- Left half of the socket that holds a jack's pump lever and rocks to drive the plunger. It joins the right half on the jack's middle plane.
- Datum: the fulcrum pin's axis; x towards the lever, y up, square to the lever.
- Pins, both 8 mm: fulcrum at (0, 0), plunger at (31.3, −5.7).
- Between the halves, centred: a plunger head 13 mm across and a link 13.5 mm wide.
- Lever: 21 mm tube, axis at y = 12.5, held from x = 25 to 67. Its 4 mm lug enters along the top, on the middle plane, for 14 mm, then turns to the right.
- At the top of the stroke the socket must meet a stop on the link, at x = 8, y = 12 to 16.
- Load on this half: 2.6 kN at the plunger pin, and half of the lever's 160 Nm.
- 100,000 a year.

One pressing has to be pivot cheek, half a tube and end stop. S355 sheet of 2.5 mm does it: a pin hole sees 2,600/(8 × 2.5) = 130 MPa. The part is blanked, pressed with open walls, and pierced.

The cheek stands 7 mm off the middle plane, so a pair leaves 14 mm for the link and plunger head. Its holes are 8.2 mm. Above it the sheet swells into half a sleeve of 11 mm radius, 0.5 mm loose round the lever.

Along the sleeve's top the edge lies on the middle plane, ready for a seam weld. Under the mouth the cheek comes in to the same plane as a flat tab for a spot weld, so the sleeve is closed above and below.

The lug needs only clearance here: the top edge is cut back 2.5 mm over 14 mm. Ahead of the sleeve a roof joins the cheek and ends at x = 8, where its edge meets the stop. Beyond that the top is open for the link.

The part in FreeCAD (millimetres):

```python
"""Left socket half. The origin is on the fulcrum pin's axis, in the middle plane; x runs away from the lever, against the brief's x."""

import math

import FreeCAD as App
import Part
from FreeCAD import Vector

PUMP_X = 23.5
PUMP_PIN = 8.2
FULCRUM = Vector(54.5, 0, 53.5)
PIN_RISE = 7
PUMP_ARM = FULCRUM.x - PUMP_X
SOCKET_L, SOCKET_BORE, SOCKET_T, SOCKET_GAP = 67, 22, 2.5, 7
SOCKET_TILT, SOCKET_AXIS, SLEEVE_END, ROOF, ROOF_END = 23, 12.5, -25, 14, -8
SOCKET_TOP = SOCKET_AXIS + SOCKET_BORE / 2 + SOCKET_T - 0.3
SOCKET_EDGE = [(-SOCKET_L, SOCKET_TOP), (-SOCKET_L, -10, 4), (-56, -9.5, 4), (-44, -18, 8), (-27, -19, 20), (6, -8.5, 8), (13.5, 11.5, 2),
               (ROOF_END, 11.5), (ROOF_END, ROOF + 2.2), (ROOF_END - 3, ROOF + 2.2), (SLEEVE_END + 0.5, SOCKET_TOP, 6)]
SOCKET_HOLES = [(0, 0), (-PUMP_ARM, PIN_RISE)]
SPOT_WELD, BAYONET, NOTCH = (-62.5, -5.5), 8 - SOCKET_L, 2.5

X_AXIS, Y_AXIS, Z_AXIS = Vector(1, 0, 0), Vector(0, 1, 0), Vector(0, 0, 1)


def outline(corners):
    """A face through corners (x, y) or (x, y, radius); the first corner is sharp."""
    points = [Vector(c[0], c[1], 0) for c in corners]
    edges = []
    last = points[0]
    for i in range(1, len(corners) + 1):
        corner = points[i % len(points)]
        radius = corners[i % len(corners)][2:]
        if radius:
            r = radius[0]
            back = (points[i - 1] - corner).normalize()
            ahead = (points[(i + 1) % len(points)] - corner).normalize()
            half = back.getAngle(ahead) / 2
            start = corner + back * (r / math.tan(half))
            end = corner + ahead * (r / math.tan(half))
            middle = corner + (back + ahead).normalize() * (r / math.sin(half) - r)
            edges.append(Part.LineSegment(last, start).toShape())
            edges.append(Part.Arc(start, middle, end).toShape())
            last = end
        else:
            edges.append(Part.LineSegment(last, corner).toShape())
            last = corner
    return Part.Face(Part.Wire(edges))


def upright(face, y, depth):
    """The face stood up in the XZ plane at y and extruded along +y."""
    return face.rotated(Vector(), X_AXIS, 90).translated(Vector(0, y, 0)).extrude(Vector(0, depth, 0))


def socket_form(t):
    """The room inside half the socket's inner (t = 0) or outer skin: cheek and roof, sleeve, and the flat where the halves meet."""
    cheek = outline([(-80, -20), (-80, t), (-57 - t / 4, t, 6.5 - t), (-44 - t / 4, SOCKET_GAP + t, 4 + t), (25, SOCKET_GAP + t), (25, -20)])
    sleeve = [(-80, SOCKET_AXIS, SOCKET_BORE / 2), (SLEEVE_END, SOCKET_AXIS, SOCKET_BORE / 2), (ROOF_END - 2, ROOF / 2, SOCKET_GAP - 1)]
    rings = [Part.Wire(Part.makeCircle(r + t, Vector(0, y, x + t / 3))) for x, y, r in sleeve]
    tube = Part.makeLoft(rings, True, True).rotated(Vector(), Y_AXIS, 90)
    flat = Part.makeBox(105, 30, 20, Vector(-80, SOCKET_AXIS, t - 20))
    roof = Part.makeBox(180, 50 + 2 * t, 30 + 2 * t, Vector(-90, ROOF - 50 - t, SOCKET_GAP - 30 - t))
    roof = roof.makeFillet(3 + t, [e for e in roof.Edges if e.BoundBox.XLength > 100])
    return roof.common(upright(cheek, -30, 60)).fuse(tube).fuse(flat).removeSplitter()


# This half's side of the lug's slot, along the sleeve's seam; the lug turns into the right half
bayonet = upright(
    outline([(-SOCKET_L - 1, -1), (BAYONET + 6, -1), (BAYONET + 6, NOTCH, 1), (-SOCKET_L - 1, NOTCH)]),
    SOCKET_AXIS,
    20,
)

pin_holes = [
    Part.makeCylinder(PUMP_PIN / 2, 20, Vector(x, y, 0)).rotated(Vector(), Z_AXIS, SOCKET_TILT)
    for x, y in SOCKET_HOLES
]

# the electrode's dent
dent = Part.makeCone(3 / 2, 4.5 / 2, 0.25, Vector(*SPOT_WELD, SOCKET_T - 0.25))

socket_half = socket_form(SOCKET_T).cut(socket_form(0))
socket_half = socket_half.common(outline(SOCKET_EDGE).extrude(Vector(0, 0, 20)))
for tool in [bayonet, *pin_holes, dent]:
    socket_half = socket_half.cut(tool)

result = socket_half.removeSplitter().mirror(Vector(), Z_AXIS)
Part.show(result)
```
